On each of two lift columns a carriage runs on two upright 19 mm rods. This part holds the lower ball bushing on one rod and joins it to the carriage's upright web; 96 a year.

With the rod's axis as datum, the web's face is 40.5 mm in front. A column tube stands 42 mm to the outer side, a cover 47 mm behind. The lift cylinder's side is at least 74 mm away on the inner side.

The bushing has a barrel 31.7 mm in diameter and a 6 mm flange, 36 x 55 mm, with M5 screws 21.5 mm to each side of the axis. It slides in from above and hangs 35.3 mm below the flange's seat. At the bottom of the stroke that seat is 38.7 mm above the foot plate.

The worst load is 600 N, square to the rod and nearly square to the web. Four bushings share the two rods, and their seats cannot be machined together.

Welded seats will not line up well enough for four bushings on two rods. So the bore does not locate the bushing: it is 32.2 mm wide, half a millimetre larger than the barrel. Each bushing finds its place on the rod, and then its two screws are tightened and hold it by friction.

The ear is a flat S235 plate, laser-cut and welded to the web by its 66 mm front edge. The M5 threads are drilled afterwards in a jig. At 12.7 mm thick it takes a 16 mm screw through the 6 mm flange with 10 mm of thread.

It reaches 33 mm to each side of the axis, 9 mm short of the column's tube, and 32 mm behind it, with 20 mm corners. Through the bore and both threads the section is (66 - 32.2 - 10) x 12.7 = 302 mm², so 600 N gives 2 MPa. The load acts at the bushing's middle, 8.3 mm below the plate's, and bends the same section: 600 x 8.3 / (302 x 12.7 / 6) = 8 MPa more. That makes 10 MPa, against a yield point of 235.

CAD program (FreeCAD, mm):

```python
"""Carriage ear. The rod's axis is the z axis; the web is in front, toward -x, and "back" is the edge that is welded to it."""

import FreeCAD as App
import Part
from FreeCAD import Vector

PL10 = 9.53
PL13 = 12.7
ROD_X = 268
ROD_Y = 112
BUSH_HOLE = 21.5
BUSH_SEAT = 32.2  # each bushing finds its place on the rod before its screws are tightened
WEB_X = 218
WEB_T = PL10
CARRIAGE_X = 300
CARRIAGE_Y = 145

half, back = CARRIAGE_Y - ROD_Y, WEB_X + WEB_T - ROD_X
front = CARRIAGE_X - ROD_X

part = Part.makeBox(front - back, 2 * half, PL13, Vector(back, -half, 0))
corners = [
    e for e in part.Edges
    if abs(e.CenterOfMass.x - front) < 1e-6 and abs(e.CenterOfMass.z - PL13 / 2) < 1e-6
]
part = part.makeFillet(20, corners)

holes = [Part.makeCylinder(BUSH_SEAT / 2, PL13)]
for y in (-BUSH_HOLE, BUSH_HOLE):
    holes.append(Part.makeCylinder(5 / 2, PL13, Vector(0, y, 0)))

result = part.cut(holes)
Part.show(result)
```
